This barrel joins a robot's wrist carrier to its tool plate, around the tool electronics. Carrier face is z 0, plate face z 41; angles run anticlockwise seen from the carrier.

- Both neighbours: 66.88 mm spigots, 2 mm high.
- Eight M4 screws run from plate to carrier on a 74.5 mm circle, 12° either side of 45, 135, 225 and 315°. At 90° on it, the carrier's 3 mm dowel stands 5.5 mm proud and the plate has a 3 mm hole.
- Inside: a 65 mm board at z 10.
- Four 3 mm light pipes, z 4, at 78, 168, 258 and 348°, feed a ring of 83.6 mm least bore, reaching z 6.8.
- Two 10 mm sockets, z 27, at 0 and 180°, for 8 mm panels: 13 mm collar inside, 13 mm nut outside. Each has a flat 4.5 mm off centre, facing 90°; the second tilts 35° towards the carrier.

Load 50 Nm, splashes, 400 a year.

The screws pass through the wall, so they set its thickness. With a 67 mm bore, which clears the board and fits both spigots, the 4.5 mm holes keep 1.5 mm of metal inside them. I turn the body from 6061 tube, 88 mm outside. A step of 83 mm diameter and 7 mm length makes room for the light ring and still leaves 2 mm outside the screw holes. At that step, 50 Nm gives under 2 MPa.

The sockets need flat faces on a round wall. Outside I mill flats 42.5 mm from the axis, and inside pockets 34.5 mm from it, which leaves the 8 mm panel. The pockets are 21 mm wide and open towards the tool plate, so a socket slides in and then moves outward. D-shaped holes, 0.1 mm clear all round, stop the sockets turning.

The light pipes run through drilled radial holes between the screws. A reamed hole at each end takes a dowel. The body is anodised.

The model, in CadQuery:

```python
"""Flange body. Here z points towards the carrier, whose face lies at z -5; the tool plate's face lies at z -46. So the brief's z is -5 minus this one."""

from math import cos, radians, sin
import cadquery as cq

WRIST_TO_FLANGE = 121
PORT_HEIGHT = 65
FLANGE_LENGTH = WRIST_TO_FLANGE - PORT_HEIGHT
LEAD_IN = 0.4
DOWEL_PRESS = 0.02


def polar(r, angle):
    return r * cos(radians(angle)), r * sin(radians(angle))


FLANGE_D = 88
FLANGE_BORE = 67
CARRIER_THICK = 5
LIGHT_HIGH = 7
PLATE_THICK = 10
PLATE_PCD = 74.5
TOOL_SOCKET_Z = -32
TOOL_SOCKET_FACE = 42.5
LAMP_ANGLES = (348, 258, 168, 78)
PIPE_D = 3
SCREW_CLEARANCE = 4.5


def around(pcd, angles):
    return [polar(pcd / 2, angle) for angle in angles]


def radial(r, angle, z):
    """z points outward, x up."""
    return cq.Plane(origin=(*polar(r, angle), z), xDir=(0, 0, 1), normal=(*polar(1, angle), 0))


PLATE_SPOTS = around(PLATE_PCD, [45 + 90 * k + way * 12 for k in range(4) for way in (-1, 1)])
FLANGE_DOWEL = (0, PLATE_PCD / 2)  # one at each end of the body clocks the tool plate to the axis
SOCKET_D = 10
SOCKET_KEY = 4.5
SOCKET_PLAY = 0.1
SOCKET_WALL = 8
SOCKET_SEAT = (21, 7.5, 3.5)
PLATE_Z = PLATE_THICK - FLANGE_LENGTH
LIGHT_SEAT = FLANGE_D - 5
SOCKET_FLAT = 18


def socket_section(play=0):
    return (
        cq.Sketch()
        .circle(SOCKET_D / 2 + play)
        .push([(-SOCKET_KEY - play - 1, 0)])
        .rect(2, SOCKET_D, mode="s")
        .reset()
        .vertices("<X")
        .fillet(1.7)
        .reset()
    )


seat, (wide, past, corner) = TOOL_SOCKET_FACE - SOCKET_WALL, SOCKET_SEAT
step = -CARRIER_THICK - LIGHT_HIGH

# turned body
body = (
    cq.Workplane("XY", origin=(0, 0, PLATE_Z))
    .circle(FLANGE_D / 2)
    .extrude(step - PLATE_Z)
    .edges("%CIRCLE")
    .chamfer(LEAD_IN)
    .faces(">Z")
    .workplane()
    .circle(LIGHT_SEAT / 2)
    .extrude(LIGHT_HIGH)
    .faces(">Z")
    .edges()
    .chamfer(LEAD_IN)
    .faces(">Z")
    .workplane()
    .hole(FLANGE_BORE)
    .edges(cq.selectors.RadiusNthSelector(0))
    .chamfer(LEAD_IN)
)

# tool sockets: a flat outside, a seat inside and a keyed hole between them
for angle, key in ((180, -125), (0, 90)):
    socket = radial(TOOL_SOCKET_FACE, angle, TOOL_SOCKET_Z)
    flat = cq.Workplane(socket).rect(SOCKET_FLAT, 40).extrude(5)
    pocket = (
        cq.Workplane("XY", origin=(seat - 6, 0, PLATE_Z))
        .rect(12, wide)
        .extrude(TOOL_SOCKET_Z + past - PLATE_Z)
        .edges("|Z")
        .fillet(corner)
        .rotate((0, 0, 0), (0, 0, 1), angle)
    )
    keyed = (
        cq.Workplane(socket)
        .transformed(rotate=(0, 0, key))
        .placeSketch(socket_section(SOCKET_PLAY))
        .extrude(-SOCKET_WALL)
    )
    body = body.cut(flat).cut(pocket).cut(keyed)

# plate screws and the carrier's dowel
body = (
    body.faces(">Z")
    .workplane(origin=(0, 0, -CARRIER_THICK))
    .pushPoints(PLATE_SPOTS)
    .hole(SCREW_CLEARANCE)
    .faces(">Z")
    .workplane(origin=(0, 0, -CARRIER_THICK))
    .pushPoints([FLANGE_DOWEL])
    .hole(3, 6.5)
)

# plate's dowel
body = body.cut(
    cq.Workplane("XY", origin=(*FLANGE_DOWEL, PLATE_Z)).circle((3 - DOWEL_PRESS) / 2).extrude(7)
)

# light pipes
for angle in LAMP_ANGLES:
    pipe = cq.Workplane(radial(LIGHT_SEAT / 2, angle, -CARRIER_THICK - 4)).circle(PIPE_D / 2).extrude(-9)
    body = body.cut(pipe)

result = body
```
